- Base of a removable drive unit: motor above, belt below, pinion beside a large wheel. It must return to the same mesh after service.
- Datum: the wheel's axis and the top of the housing's pads; positions are (outward, across) in mm.
- Pads: M5 at (100, ±50) and (205, ±50). The first two are also reamed 6 mm for shoulder screws.
- Pinion at (100.94, 0): lower bearing 22 mm across, its underside 3 mm up; a 17.5 mm pulley hub passes below it. The carrier on top has three M4 screws on a 35 mm circle, one pointing outward.
- Motor: NEMA 23 at (194, 0), pilot 38.1, M4 on a 47.14 square, sliding ±2.
- Encoder pillars, 8 mm, at (106, ±32). Board pillars, M3, at (128, ±50) and (156, ±50).
- Stops sweep out to 85 mm radius.
- Tooth force 515 N. 400 a year.

The distance from pinion to wheel has to survive removal. The two shoulder screws lie within 1 mm of the pinion's line, one on each side, so the plate's 6 mm holes there fix the mesh. The far pair only clamps, through 5.5 mm holes.

The plate is 6.35 mm 6061, laser cut to 137 × 116 mm. The bearing seat, slots and holes are then machined in one set-up, which keeps pinion and locating holes true to each other. The seat is 22 mm across and 3.35 mm deep, on a 3 mm lip with a 19 mm hole for the pulley's hub.

The motor's pilot and screws run in slots that give 2 mm each way, to tension the belt. The inner edge starts 87 mm from the wheel's axis, clear of the stops. A 26 × 76 mm window in the middle saves about 33 g.

The part in build123d (millimetres):

```python
"""Drive plate. The wheel's axis is z, x points outward, and the top of the housing's pads lies at z = 45."""

import math
from build123d import *

MODULE = 1
HELIX = 15
PINION_TEETH = 15
WHEEL_TEETH = 180
CENTRES = MODULE * (PINION_TEETH + WHEEL_TEETH) / 2 / math.cos(math.radians(HELIX))
BASE_W, BASE_T, BASE_U, BASE_V = 45, 6.35, (87, 224), 58
BASE_TOP = BASE_W + BASE_T
BASE_SCREWS = [(u, side * 50) for u in (100, 205) for side in (1, -1)]
FITTED_SCREWS, PLAIN_SCREWS = BASE_SCREWS[:2], BASE_SCREWS[2:]  # the pair beside the pinion locates the unit, and so the mesh and the read head
FITTED_D = 6
SMALL_OD = 22
SMALL_AT = 48
CARRIER_PCD = 35
CARRIER_LIP_D = 19
BELT_PITCH = 3
BELT_TEETH = 110
PITCH_LINE = 0.38
LARGE_TEETH, SMALL_TEETH = 75, 15
LARGE_R, SMALL_R = (teeth * BELT_PITCH / 2 / math.pi - PITCH_LINE for teeth in (LARGE_TEETH, SMALL_TEETH))
STRAIGHT = BELT_PITCH * (BELT_TEETH - (LARGE_TEETH + SMALL_TEETH) / 2)
MOTOR_U = CENTRES + (STRAIGHT + math.sqrt(STRAIGHT**2 - 8 * (LARGE_R - SMALL_R) ** 2)) / 4
MOTOR_PILOT = 38.1
MOTOR_PITCH = 47.14
MOTOR_TRAVEL = 2
SERVO_U = 142
SERVO_HOLES = [(a * 14, b * 50) for a in (1, -1) for b in (1, -1)]
ARM_PILLARS = [(106, 32), (106, -32)]
PILLAR_FOOT = 8
THREAD = {2.5: (0.45, 2.9), 3: (0.5, 3.4), 4: (0.7, 4.5), 5: (0.8, 5.5), 6: (1, 6.6)}
DOWN = (Align.CENTER, Align.CENTER, Align.MAX)


def polar(radius, angles):
    return [(radius * math.cos(math.radians(a)), radius * math.sin(math.radians(a))) for a in angles]


def circle_of(diameter, count, start=0):
    return polar(diameter / 2, [start + k * 360 / count for k in range(count)])


def on_top(z, points):
    return [Pos(x, y, z) for x, y in points]


def drilled(places, d, depth):
    with Locations(*places):
        Cylinder(d / 2, depth, align=DOWN, mode=Mode.SUBTRACT)


CARRIER_SCREWS = [(CENTRES + u, v) for u, v in circle_of(CARRIER_PCD, 3)]
MOTOR_SCREWS = [(MOTOR_U + a * MOTOR_PITCH / 2, b * MOTOR_PITCH / 2) for a in (1, -1) for b in (1, -1)]
SERVO_SCREWS = [(SERVO_U + u, v) for u, v in SERVO_HOLES]


def drive_plate_outline():
    with BuildSketch() as plate:
        with Locations((sum(BASE_U) / 2, 0)):
            RectangleRounded(BASE_U[1] - BASE_U[0], 2 * BASE_V, 10)
        with Locations((SERVO_U, 0)):
            RectangleRounded(26, 76, 6, mode=Mode.SUBTRACT)
        with Locations((MOTOR_U, 0)):  # the motor slides to tension the belt
            SlotCenterToCenter(2 * MOTOR_TRAVEL, MOTOR_PILOT + 0.4, mode=Mode.SUBTRACT)
    return plate.sketch


with BuildPart() as plate:
    with BuildSketch(Plane.XY.offset(BASE_W)):
        add(drive_plate_outline())
        with Locations(*MOTOR_SCREWS):
            SlotCenterToCenter(2 * MOTOR_TRAVEL, THREAD[4][1], mode=Mode.SUBTRACT)
    extrude(amount=BASE_T)
    drilled(on_top(BASE_TOP, [(CENTRES, 0)]), CARRIER_LIP_D, BASE_T)
    drilled(on_top(BASE_TOP, [(CENTRES, 0)]), SMALL_OD, BASE_TOP - SMALL_AT)
    drilled(on_top(BASE_TOP, FITTED_SCREWS), FITTED_D, BASE_T)
    drilled(on_top(BASE_TOP, PLAIN_SCREWS), THREAD[5][1], BASE_T)
    drilled(on_top(BASE_TOP, ARM_PILLARS), PILLAR_FOOT, BASE_T)
    drilled(on_top(BASE_TOP, CARRIER_SCREWS), 4, BASE_T)
    drilled(on_top(BASE_TOP, SERVO_SCREWS), 3, BASE_T)

result = plate.part
```
